- Half of a clamp that joins a drone's leg to a crossbar; its mirror image closes the other side.
- Datum: where both axes cross; x along the bar, z square to both tubes.
- Leg: 25 mm tube, running through, leaning 9.4° from y toward the bar.
- Crossbar: 16 mm tube from x 15 outward, with a cross hole for M3 along z at x 43.
- The leg must not be drilled.
- Landing pulls leg and bar apart with about 100 N.
- Knocks from stubble, mud, pesticide and sun.
- Four per drone, 1,200 a year.

Splitting the clamp in the plane of both axes turns each bore into an open half-round. The half then drops out of a two-part mould without side cores, in PA6-GF30.

The shell is 3 mm thick, 52.4 mm long on the leg and reaches 51.3 mm from the leg's axis along the bar, both measured at the bores. Its joint face stands back 0.25 mm, so the two halves leave 0.5 mm between them and the screws squeeze the tubes, not each other.

Two M3 holes sit in a flange in the angles between leg and bar, at (26, 18) and (21, −18). There they press on both tubes at once. A third screw passes through the bar at x 43, in a pad 11.5 mm high, and holds it positively. The shell reaches round behind the leg and so takes the bar's pull by its shape. Against sliding along the leg and turning on it there is friction alone, which is the price of leaving it undrilled.

The part in CadQuery (millimetres):

```python
"""Tee half A."""

import math
import cadquery as cq

LEG_D = 25
LEG_LEAN = 10
LEG_RAKE = 20
BAR_D = 16
TEE_WALL, TEE_HALF, TEE_LENGTH, TEE_GAP, TEE_FLANGE, TEE_PAD = 3, 27, 52, 0.25, 3.5, 11.5
TEE_EARS, TEE_BOLT_X = [(26, 18), (21, -18)], 43
COVER_DRAFT = 2
TEE_SKEW = math.degrees(math.asin(math.sin(math.radians(LEG_LEAN)) * math.cos(math.radians(LEG_RAKE))))


def tee_body():
    """Half a tee clamp as one solid: the bar along x, the leg near y, the joint face toward -z."""
    leg, bar = LEG_D / 2 + TEE_WALL, BAR_D / 2 + TEE_WALL
    leg_sleeve = (
        cq.Workplane("XY")
        .polyline([(0, -TEE_HALF), (leg, 1 - TEE_HALF), (leg, TEE_HALF - 1), (0, TEE_HALF)])
        .close()
        .revolve(360, (0, 0), (0, 1))
        .rotate((0, 0, 0), (0, 0, 1), -TEE_SKEW)
    )
    bar_sleeve = (
        cq.Workplane("XY")
        .polyline([(0, 0), (TEE_LENGTH, 0), (TEE_LENGTH - 1, bar), (0, bar)])
        .close()
        .revolve(360, (0, 0), (1, 0))
    )
    flange_outline = (
        cq.Sketch()
        .polygon([(-4, -24), (24, -25), (38, -6), (38, 6), (29, 25), (4, 23), (-4, -24)])
        .vertices(">Y or <Y")
        .fillet(6)
    )
    flange = cq.Workplane("XY").placeSketch(flange_outline).extrude(TEE_FLANGE, taper=COVER_DRAFT)
    pad = cq.Workplane(obj=cq.Solid.makeCone(10 / 2, 9 / 2, TEE_PAD, cq.Vector(TEE_BOLT_X, 0, 0)))
    below = cq.Workplane("XY", origin=(0, 0, TEE_GAP)).rect(200, 200).extrude(-50)
    return leg_sleeve.union(bar_sleeve).union(flange).union(pad).cut(below)


def make_tee_half_a():
    leg_bore = (
        cq.Workplane("XZ", origin=(0, 40, 0))
        .circle(LEG_D / 2)
        .extrude(80)
        .rotate((0, 0, 0), (0, 0, 1), -TEE_SKEW)
    )
    bar_bore = cq.Workplane("YZ").circle(BAR_D / 2).extrude(TEE_LENGTH + 1)
    half = tee_body().cut(leg_bore).cut(bar_bore)
    for x, y in (*TEE_EARS, (TEE_BOLT_X, 0)):
        pilot = cq.Solid.makeCone(3.8 / 2, 3.4 / 2, TEE_PAD, cq.Vector(x, y, 0))
        half = half.cut(cq.Workplane(obj=pilot))
    return half


result = make_tee_half_a()
```
